When someone leans on an oven's open door, a telescopic stay stops it. This part holds the stay's cabinet end. The front is only 1.2 mm sheet and must not take that pull alone.

- The stay turns on an M6 shoulder screw with 9 mm of thread. Its axis is vertical, 14.3 mm in front of the cabinet's front face.
- The stay's washer seats 12 mm above the upper face of the cabinet's base, a 1.2 mm steel sheet that starts just behind the front.
- The pull is 584 N, 4.6 mm above the seat. It points forward and sideways, 62° from the front face: 518 N forward and 270 N across.
- The closed door's back plate is 28.6 mm in front of the cabinet.
- The front has a notch for this part, open at the bottom, 20.2 mm wide and reaching 12.1 mm above the base's upper face. Behind it the base starts 4.8 mm from the front face.
- The cabinet is welded, then powder coated.
- One per oven, 800 a year.

The pull should end in the plane of the base, where sheet is strong, so the anchor is a straight bar that lies on the base and reaches out through the front. It is bright-drawn S235 flat, 20 × 12 mm, which welds well to the sheet and fits the notch; hot-rolled flat can be over 0.5 mm too wide. Sawing to 110 mm and one tapped hole give it its shape. The thread is plugged while the cabinet is coated, or powder would choke it.

The 12 mm thickness puts the seat at the stay's height and takes the whole 9 mm of the screw's thread. Beside the hole, bending gives 518 × 10.6 / (14 × 12² / 6) = 16 MPa, far below yield.

The hole is 10 mm from the front end, which leaves 4.3 mm to the closed door. The other end runs 86 mm into the cabinet, about 81 mm of it on the base. The forward pull acts 16.6 mm above the sheet and tries to lift that end with 518 × 16.6 / 81 = 106 N. The pull across tips the bar about its lower edge, and loads plug welds along its middle with 270 × 16.6 / 10 = 448 N more. With the 584 N in the sheet's plane that makes √(554² + 584²) = 805 N. Plug welds in thin sheet can hold it: even a single one of 8 mm tears out of 1.2 mm mild steel only at over 2,000 N. The sheet also bends round the welds, so they are spread over the whole 81 mm.

The model, in CadQuery:

```python
"""Stay anchor. Plug welded on the base, it reaches through the front and leads the stay's pull into the floor's plane.
The origin is on the screw's axis, at the washer's seat; y points into the cabinet."""

import cadquery as cq

STAY_SCREW_D = 6
LUG_NOSE = 10
STAY_ANCHOR = (20, 110, 12)

wide, long, thick = STAY_ANCHOR
result = (
    cq.Workplane("XY", origin=(0, -LUG_NOSE, -thick))
    .box(wide, long, thick, centered=(True, False, False))
    .faces(">Z")
    .workplane(origin=(0, 0, 0))
    .hole(STAY_SCREW_D)
)
```
